Inside a welded stainless oil tank, 202 mm wide, 394 long and 510 high, returning oil must be kept from running straight to the pump's outlet with its air still in it. Up to 68 L/min comes down a pipe near the rear wall, 60 mm above the floor, and leaves 85 above the floor near the front; the part stands across the tank 157 mm from the rear wall, and the tank must still drain through one low plug in its front part. 40 tanks are built a year.

Oil that has to climb loses its air on the way, so this is a weir: a 3.04 mm sheet of 304 across the full 202 mm width, 300 high. It ends 215 above the outlet, and leaves 210 free above it for oil to cross and air to gather. In the 157 x 202 space behind it, 68 L/min rises at only 36 mm/s. Both lower corners are clipped by 20 mm, so the oil behind it can drain to the plug and the sheet clears the weld seams along the floor. It is laser-cut and welded in before the tank's last side closes. At most 300 mm of oil pushes on one face, under 3 kPa, so it needs no folds or ribs.

CAD program (CadQuery, mm):

```python
"""Tank baffle. The returning oil has to rise over it, and sheds its air; the clipped corners let the tank drain.

Drawn lying flat: x runs across the tank, from a zero 1173 outside its inner wall, y is the height above the tank's floor, and z the sheet's thickness."""

import cadquery as cq

SHEET = 3.04
THIN = 4.76
TANK_X = (-1380, -1170)

BAFFLE_HIGH = 300

left, right = TANK_X[0] + THIN, TANK_X[1] - SHEET

result = (
    cq.Workplane("XY")
    .polyline([(left + 20, 0), (right - 20, 0), (right, 20), (right, BAFFLE_HIGH), (left, BAFFLE_HIGH), (left, 20)])
    .close()
    .extrude(SHEET)
)
```
